A desk robot turns on its base by rolling a motor pinion round a fixed gear. Design that gear, 20,000 a year. Heights are from the tops of the base's screw bosses, radii from the swivel axis, in mm.

- Ratio 4:1 to an 18-tooth nylon pinion, module 0.8, 20°, at radius 36.2. It spans heights 7.0 to 12.8, its lowest 0.8 pointed, and is lowered in from above; its 5 mm shaft ends at 5.8. At 90° it needs a tooth gap.
- The pinion is only pressed on its shaft and must not creep off downward.
- Four bosses for ST2.9 screws (heads 2.4 high) at radius 33.5, at 45°, 135°, 225° and 315°.
- Bearing outer ring: 52 across, from −2 to 5. The gear centres it and holds it down through an O-ring, 48 bore, 2 cord, squeezed to 1.6.
- A collar 43.8 across turns inside; a deck turns above, at 13.
- Tooth load 7 N, running dry.

4:1 on 18 teeth means 72. I mould it in acetal, which runs dry against nylon. The teeth are 5 mm wide, from height 6.6 to 11.6, and bevelled at the top so that the pinion slips in. Full teeth meet over 3 mm, and 7 N there gives about 7 MPa.

Below the teeth hangs a skirt 2.9 mm thick. Its top, just wider than the tooth tips, forms a shoulder 0.4 mm under the pinion, so the pinion cannot creep off. Inside, six straight crush ribs grip the upper part of the bearing ring with 0.04 mm of interference each. A 2 mm web at height 6.6 presses the O-ring; its 47 mm hole clears the turning collar.

Four ears, 2 mm thick, sit on the bosses at the skirt's foot. The screw heads end at 4.4 mm, so the end of the motor shaft passes 1.4 mm above them. The ears are turned half a tooth from the teeth to put a gap at 90°.

CAD program (CadQuery, mm):

```python
"""Swivel gear. z = 0 is the underside of the teeth, 6.6 above the tops of the base's screw bosses.

It is drawn with a tooth on +x, and sits on the bosses turned by half a tooth, +2.5 degrees about z.
"""

import math
import cadquery as cq


def sin(degrees):
    return math.sin(math.radians(degrees))


def cos(degrees):
    return math.cos(math.radians(degrees))


def tan(degrees):
    return math.tan(math.radians(degrees))


DRAFT = 1
BOSS = 6
CLEAR = 3.4
BEARING_D = 52
CRUSH_D = 1.6
CRUSH = 0.04
CORD = 2
MODULE = 0.8
GEAR_TEETH = 72
TOOTH_W = 5
BACKLASH = 0.16
TOOTH_LEAD = 0.8
GEAR_WEB = 2
GEAR_PHASE = 180 / GEAR_TEETH
SKIRT_R, SKIRT_WALL, SKIRT_H = 29.8, 2.9, 6.6  # the gear's skirt holds the bearing, and its shoulder keeps the pinion on its shaft
GEAR_SCREWS_R, GEAR_SCREW_ANGLES = 33.5, (45, 135, 225, 315)


def lathe(*points):
    """Revolves a profile of (radius, z) points about z."""
    return cq.Workplane("XZ").polyline(points).close().revolve(360, (0, 0, 0), (0, 1, 0))


def crush_ribs(d, height, lead=0.5, slope=35):
    """Six round ribs, straight but for their lead-in, outside a ring of diameter d, from z = 0 down."""
    r = CRUSH_D / 2
    rib = lathe((0, 0), (r, 0), (r, lead - height), (r - lead * tan(slope), -height), (0, -height)).val()
    return cq.Workplane().polarArray(d / 2 + r - CRUSH, 0, 360, 6).eachpoint(lambda loc: rib.moved(loc))


def spur(teeth, backlash=BACKLASH, addendum=MODULE):
    """Outline of an involute spur gear, pressure angle 20 degrees, with a tooth on +x."""
    pitch = MODULE * teeth / 2
    base, root, tip = pitch * cos(20), pitch - 1.25 * MODULE, pitch + addendum

    def flank(r, turn, side):
        roll = math.acos(base / r)
        half = (math.pi * MODULE / 2 - backlash / 2) / (2 * pitch) + tan(20) - math.radians(20) - math.tan(roll) + roll
        angle = turn + side * math.degrees(half)
        return r * cos(angle), r * sin(angle)

    step = 360 / teeth
    outline = cq.Workplane().moveTo(*flank(root, -step, 1))
    for turn in (k * step for k in range(teeth)):
        outline = (
            outline.lineTo(*flank(root, turn, -1))
            .threePointArc(flank(pitch, turn, -1), flank(tip, turn, -1))
            .lineTo(*flank(tip, turn, 1))
            .threePointArc(flank(pitch, turn, 1), flank(root, turn, 1))
        )
    return outline.close()


root, tip, inside = MODULE * (GEAR_TEETH / 2 - 1.25), MODULE * (GEAR_TEETH / 2 + 1), SKIRT_R - SKIRT_WALL
recess = root - GEAR_WEB

gear = spur(GEAR_TEETH).extrude(TOOTH_W)
gear = gear.cut(lathe((tip - 1.4, TOOTH_W), (tip + 0.35, TOOTH_W), (tip + 0.35, TOOTH_W - 1.25 * TOOTH_LEAD)))  # the teeth's lead-in
gear = gear.cut(
    lathe((0, GEAR_WEB), (recess, GEAR_WEB), (recess + (TOOTH_W - GEAR_WEB) * tan(DRAFT), TOOTH_W), (0, TOOTH_W))
)
gear = gear.cut(cq.Workplane().circle((BEARING_D - 2 * CORD - 1) / 2).extrude(GEAR_WEB))

# the skirt round the bearing and its O-ring, and four ears
bottom = cq.Workplane(origin=(0, 0, -SKIRT_H))
first_ear = GEAR_SCREW_ANGLES[0] - GEAR_PHASE
ears = (
    bottom.polarArray(GEAR_SCREWS_R - 2, first_ear, 360, len(GEAR_SCREW_ANGLES))
    .slot2D(4 + BOSS + 2, BOSS + 2)
    .extrude(GEAR_WEB)
    .cut(bottom.circle(SKIRT_R - 1).extrude(GEAR_WEB))
    .cut(
        bottom.polarArray(GEAR_SCREWS_R, first_ear, 360, len(GEAR_SCREW_ANGLES))
        .circle(CLEAR / 2)
        .extrude(GEAR_WEB)
    )
)
skirt = lathe((inside, 0), (SKIRT_R, 0), (SKIRT_R + 0.1, -SKIRT_H), (inside + 0.1, -SKIRT_H))
gear = gear.union(skirt.union(ears)).union(crush_ribs(BEARING_D, SKIRT_H))

result = gear
```
